An electronics box 354 mm long and 200 mm wide, with a thin sheet floor, rides on a narrower rack behind a bicycle's saddle. This part seats it, and holds the floor 36 mm above the rack. From the box's centre, x forward, the rack has two rails 15 mm wide at 79.5 mm to each side, and cross bars of the same width at −134, 6 and 146 mm. Four M5 bolts run from the box down into the rails, at x = −67 and 96 mm. The box with its contents weighs about 5 kg, and someone may lean on it with 300 N. Students handle it, so it should have no sharp edges. Dry weather, two a year.

A block this size would be heavy if solid, and a mould makes no sense for two a year. I print it in PA12 as a shell open from below, so that loose powder falls out. It measures 378 × 222 mm and reaches past the box all round, so the thin floor is carried to its edges.

The top is 2.5 mm thick. Ribs of 2.5 mm stand over the rails and cross bars and take the load straight down to the rack. A 16 mm pillar surrounds each bolt: a clamping force of 2 kN over its 177 mm² is 11 MPa, which the plastic can bear.

The upper edge is rounded to 8 mm for hands. That sets the side wall at 4.5 mm, which leaves 1.5 mm at the inner corner; a 2.5 mm wall would leave 0.2.

The part in build123d (millimetres):

```python
"""Tray."""

from collections import namedtuple
from build123d import *

PITCH = {3: 0.5, 4: 0.7, 5: 0.8, 6: 1.0, 8: 1.25}  # ISO metric coarse
CLEAR = {3: 3.4, 4: 4.5, 5: 5.5, 6: 6.6, 8: 9}  # ISO 273 medium
REAR_OLD = 135
DROPOUT_T = 8
RACK_Y = REAR_OLD / 2 + DROPOUT_T + 4
RACK_BARS = (-202, -62, 78)
RACK_BOLTS = (-135, 28)
TRAY_L, TRAY_W, TRAY_H, TRAY_R, TRAY_WALL = 378, 222, 36, 25, 2.5
BOX_X = -68
BOX_BOLTS = [(x - BOX_X, y) for x in RACK_BOLTS for y in (-RACK_Y, RACK_Y)]
Z = Vector(0, 0, 1)
Drilled = namedtuple("Drilled", "at along d depth tap sink reamed", defaults=(0, 0, False))  # tap: thread depth; sink: countersink diameter


def clearance(at, along, size, depth, sunk=False):
    return Drilled(Vector(at), Vector(along), CLEAR[size], depth, 0, round(2.24 * size + 0.1, 1) * sunk)


def drill(holes):
    """Cuts plain, countersunk and tapped holes; under a blind thread lies its core hole."""
    tools = []
    for h in holes:
        plane, r = Plane(Vector(h.at), z_dir=Vector(h.along)), h.d / 2
        tools.append(Solid.make_cylinder(r, h.tap or h.depth, plane))
        if h.tap and h.depth > h.tap:
            tools.append(Solid.make_cylinder(r - PITCH[h.d] / 2, h.depth, plane))
        if h.sink:
            tools.append(Solid.make_cone(h.sink / 2, r, h.sink / 2 - r, plane))
    add(tools, mode=Mode.SUBTRACT)


with BuildPart() as part:
    with BuildSketch():
        RectangleRounded(TRAY_L, TRAY_W, TRAY_R)
    extrude(amount=TRAY_H)
    fillet(part.edges().group_by(Axis.Z)[-1], 8)
    fillet(part.edges().group_by(Axis.Z)[0], 3)
    with BuildSketch():  # hollow from below, with ribs over the rack
        RectangleRounded(TRAY_L - 9, TRAY_W - 9, TRAY_R - 4.5)
        with GridLocations(0, 2 * RACK_Y, 1, 2):
            Rectangle(TRAY_L, TRAY_WALL, mode=Mode.SUBTRACT)
        with Locations(*[(x - BOX_X, 0) for x in RACK_BARS]):
            Rectangle(TRAY_WALL, TRAY_W, mode=Mode.SUBTRACT)
        with Locations(*BOX_BOLTS):
            Circle(8, mode=Mode.SUBTRACT)
    extrude(amount=TRAY_H - TRAY_WALL, mode=Mode.SUBTRACT)
    drill([clearance(p, Z, 5, TRAY_H) for p in BOX_BOLTS])

result = part.part
```
